This upright panel carries a probe pusher's whole mechanism and closes its hosed-down box, filling 406 × 242 mm between end panels, deck and floor; the last two screw to it. From its middle (y along, z up), two 35 mm trunnions pass through at y −10 and travel between z ±45 and ±58; each has a 65 to 71 mm ring seal sliding on the inner face and, outside, a 6 mm pin 42 mm farther out, whose rocking must stop at 4.3° either way. Rod blocks take M5 screws at y −58 and 5 and 6 mm dowels at y −87 and −24, all at z ±103; a gear case M6 at (45, 0), (165, 52) and (160, −78); a motor bracket M4 at (−137, −76) and (−99, −76); two limit switches M2 at y −82.75 and −73.25, z 24.6 and 78.4; nine earth wires M4 at y −178, z 16 to 104; a cable gland M12 × 1.5 at (180, −88); a leak-test screw M4 at (−163, 55); in the top and bottom edges, deck and floor M4 at y ±157 and ±195 and the handles M5 at y ±171; latches M5 at y −176 and 187, z ±5, the first tipped by 830 N, 39 mm outside the wall, about an edge 6 mm away; 60 a year.

The whole mechanism hangs on this wall, so it is one 12 mm plate of 6061, milled and powder coated. The coat is masked under the nine earth tags, which need bare metal, where the seals slide and where the gear case bears. Pockets 9 mm deep leave a 3 mm skin toward the front and rear. The middle, where the seals slide and the rod blocks bolt on, stays solid and flat.

Each trunnion slot is 37 mm wide and 50 mm long, which leaves 1 mm beyond the travel at both ends. The rocking pins run in shallow pockets in the outer face. Their width is 6 + 2 × 42 × sin 4.3° = 12.3 mm, so the flanks themselves are the stops.

Threads for the inner mechanism are blind, because a through hole would be a leak. The latch bolts must pass through, so each has a bonded seal under its head. The 830 N tips the latch about an edge 6 mm from them and pulls with 5.4 kN on the pair, so the plate keeps its full thickness there.

CAD program (CadQuery, mm):

```python
"""Track wall. Carries the whole mechanism; z = 0 is its inner face.

The origin is its middle; x runs along it (the brief's y), y is up (the brief's z), and z points out of the box.
"""

import math
import cadquery as cq

BOTH = (1, -1)  # upper, lower
PITCH = {2: 0.4, 3: 0.5, 4: 0.7, 5: 0.8, 6: 1, 8: 1.25, 12: 1.75}
CLEAR = {2: 2.4, 3: 3.4, 4: 4.5, 5: 5.5, 6: 6.6, 8: 9}
SLIP = 0.02
DRILL_POINT = 140
BOX_X, BOX_Y, BOX_Z = 107, 215, 125  # half sizes
WALL_T = 12
PANEL_T = 12
SKIN = 3  # floor of the lightening pockets
IN_X = BOX_X - WALL_T
IN_Y = BOX_Y - PANEL_T
LIP_T = 4
WALL_Z = BOX_Z - LIP_T
LIP_SCREWS = [(100.5, y) for y in (-195, -157, 157, 195)]
BUMPER_SCREW_X, BUMPER_SCREW_Y = 101.5, 171
EARTH_WIRES = ("floor", "side cover", "drive", "panel", "supply", "post", "rear cover", "deck", "inlet")
EARTH_POINTS = [(-178, 16 + 11 * k) for k in range(len(EARTH_WIRES))]  # on the wall, one for each wire
TEST_AT = (-163, 55)  # a sealing screw shuts the port where the box is tested for leaks
GLAND_AT = (180, -88)
TRACK_Y = -10
TRACK_LEAN = 4.3
OPEN_Z, SHUT_Z = 58, 45
SLOT_Z = (OPEN_Z + SHUT_Z) / 2
STOP_W, STOP_D = 42, 6
LATCH_Y = (-170, 181)
LATCH_T = 12
LATCH_FEET = (-5, 5)
EAR_H = 20
TRUNNION_D = 35
BLOCK_Z = 97
BLOCK_T = 12
BLOCK_SCREWS = (-48, 15)
BLOCK_PINS = (-77, -14)
SCREW_U = -66
CLAMP_TEETH = 42
CLAMP_MOTOR_Y = TRACK_Y + SCREW_U - CLAMP_TEETH
BRACKET_Z = -80
BRACKET_T = 8
BRACKET_SCREW = 19
SWITCH_Y, SWITCH_H, SWITCH_HOLES = -78, 10.4, 9.5
CASE_BOLTS = [(45, 0), (165, 52), (160, -78)]
PY = (0, 1, 0)
NY = (0, -1, 0)
PZ = (0, 0, 1)
NZ = (0, 0, -1)


def on(z, spots):
    return [(x, y, z) for x, y in spots]


def form(*points):
    """The room of a hole whose mouth is at z = 0, from points of diameter and depth."""
    section = [(0, 0), *[(d / 2, -depth) for d, depth in points]]
    if points[-1][0]:
        section.append((0, -points[-1][1]))
    return cq.Workplane("XZ").polyline(section).close().revolve(360, (0, 0, 0), (0, 1, 0)).val()


def point_of(d):
    return d / 2 / math.tan(math.radians(DRILL_POINT / 2))


def plain(d, depth):
    return form((d, 0), (d, depth))


def blind(d, depth):
    return form((d, 0), (d, depth), (0, depth + point_of(d)))


def tapped(d, depth):
    """A blind thread with its tap drill's run-out."""
    core, end = round(d - PITCH[d], 1), depth + 2.5 * PITCH[d]
    return form((d, 0), (d, depth), (core, depth), (core, end), (0, end + point_of(core)))


def holes(body, room, spots, out=PZ):
    """Cuts a hole form at each spot of a face that looks along out."""
    rooms = [room.moved(cq.Location(cq.Plane(origin=spot, normal=out))) for spot in spots]
    return body.cut(cq.Compound.makeCompound(rooms))


def block_spots(places):
    return [(TRACK_Y + u, side * (BLOCK_Z + BLOCK_T / 2)) for side in BOTH for u in places]


SWITCH_Z = (OPEN_Z + EAR_H / 2 + SWITCH_H, SHUT_Z - EAR_H / 2 - SWITCH_H)
SWITCH_SCREWS = [(SWITCH_Y + side * SWITCH_HOLES / 2, z) for z in SWITCH_Z for side in BOTH]
LATCH_BOLTS = [(y + way * LATCH_T / 2, z) for y, way in zip(LATCH_Y, (-1, 1)) for z in LATCH_FEET]

left_pocket = (
    cq.Workplane("XY")
    .moveTo(-188, -102)
    .lineTo(-152, -102).tangentArcPoint((-145, -95), relative=False)
    .lineTo(-145, -71).tangentArcPoint((-138, -64), relative=False)
    .lineTo(-103, -64).tangentArcPoint((-96, -57), relative=False)
    .lineTo(-96, 95).tangentArcPoint((-103, 102), relative=False)
    .lineTo(-149.5, 102).tangentArcPoint((-156, 95.5), relative=False)
    .lineTo(-156, -6).tangentArcPoint((-164, -14), relative=False)
    .lineTo(-188.5, -14).tangentArcPoint((-195, -20.5), relative=False)
    .lineTo(-195, -95).tangentArcPoint((-188, -102), relative=False)
    .close()
    .extrude(WALL_T - SKIN)
)

# the lower right corner (radius 6.5) runs straight into the round of the bolt's boss (radius 8, about 156, -82)
corner_x, corner_y = 156 - math.sqrt(14.5**2 - 13.5**2), -95.5
meet = (corner_x + (156 - corner_x) * 6.5 / 14.5, corner_y + 13.5 * 6.5 / 14.5)
right_pocket = (
    cq.Workplane("XY")
    .moveTo(43, -102)
    .lineTo(corner_x, -102).tangentArcPoint(meet, relative=False)
    .tangentArcPoint((148, -82), relative=False)
    .lineTo(148, -74).tangentArcPoint((156, -66), relative=False)
    .lineTo(188.5, -66).tangentArcPoint((195, -59.5), relative=False)
    .lineTo(195, -20.5).tangentArcPoint((188.5, -14), relative=False)
    .lineTo(178, -14).tangentArcPoint((170, -6), relative=False)
    .lineTo(170, 6).tangentArcPoint((178, 14), relative=False)
    .lineTo(188.5, 14).tangentArcPoint((195, 20.5), relative=False)
    .lineTo(195, 33.5).tangentArcPoint((188.5, 40), relative=False)
    .lineTo(161, 40).tangentArcPoint((153, 48), relative=False)
    .lineTo(153, 56).tangentArcPoint((161, 64), relative=False)
    .lineTo(188.5, 64).tangentArcPoint((195, 70.5), relative=False)
    .lineTo(195, 95).tangentArcPoint((188, 102), relative=False)
    .lineTo(43, 102).tangentArcPoint((36, 95), relative=False)
    .lineTo(36, 16.5).tangentArcPoint((42.5, 10), relative=False)
    .lineTo(50, 10).tangentArcPoint((58, 2), relative=False)
    .lineTo(58, -2).tangentArcPoint((50, -10), relative=False)
    .lineTo(42.5, -10).tangentArcPoint((36, -16.5), relative=False)
    .lineTo(36, -95).tangentArcPoint((43, -102), relative=False)
    .close()
    .extrude(WALL_T - SKIN)
)

slots = (
    cq.Workplane("XY")
    .pushPoints([(TRACK_Y, side * SLOT_Z) for side in BOTH])
    .slot2D(OPEN_Z - SHUT_Z + TRUNNION_D + 2, TRUNNION_D + 2, 90)
    .extrude(WALL_T)
)
stops = (  # the tracks' stop pins rock from flank to flank
    cq.Workplane("XY", origin=(0, 0, WALL_T - 5))
    .pushPoints([(TRACK_Y, side * (SLOT_Z + STOP_W)) for side in BOTH])
    .rect(STOP_D + 2 * STOP_W * math.sin(math.radians(TRACK_LEAN)), OPEN_Z - SHUT_Z + 2 * STOP_D)
    .extrude(5)
    .edges("|Z")
    .fillet(3.2)
)

wall = (
    cq.Workplane("XY")
    .box(2 * IN_Y, 2 * WALL_Z, WALL_T, centered=(True, True, False))
    .cut(left_pocket)
    .cut(right_pocket)
    .cut(slots)
    .cut(stops)
)
wall = holes(wall, tapped(6, 7.5), on(0, CASE_BOLTS), NZ)
wall = holes(wall, tapped(5, 8), on(0, block_spots(BLOCK_SCREWS)), NZ)
wall = holes(wall, blind(6 + SLIP, 7), on(0, block_spots(BLOCK_PINS)), NZ)
wall = holes(wall, tapped(4, 8), on(0, [(CLAMP_MOTOR_Y + side * BRACKET_SCREW, BRACKET_Z + BRACKET_T / 2) for side in BOTH]), NZ)
wall = holes(wall, tapped(2, 6.5), on(0, SWITCH_SCREWS), NZ)
wall = holes(wall, plain(CLEAR[5], WALL_T), on(WALL_T, LATCH_BOLTS))
wall = holes(wall, tapped(4, 8), on(0, EARTH_POINTS), NZ)
wall = holes(wall, plain(4, WALL_T), on(WALL_T, [TEST_AT]))
wall = holes(wall, plain(12, WALL_T), on(WALL_T, [GLAND_AT]))  # M12 x 1.5
for side, out in zip(BOTH, (PY, NY)):
    wall = holes(wall, tapped(4, 9), [(y, side * WALL_Z, x - IN_X) for x, y in LIP_SCREWS], out)
    wall = holes(wall, tapped(5, 14), [(end * BUMPER_SCREW_Y, side * WALL_Z, BUMPER_SCREW_X - IN_X) for end in BOTH], out)

result = wall
```
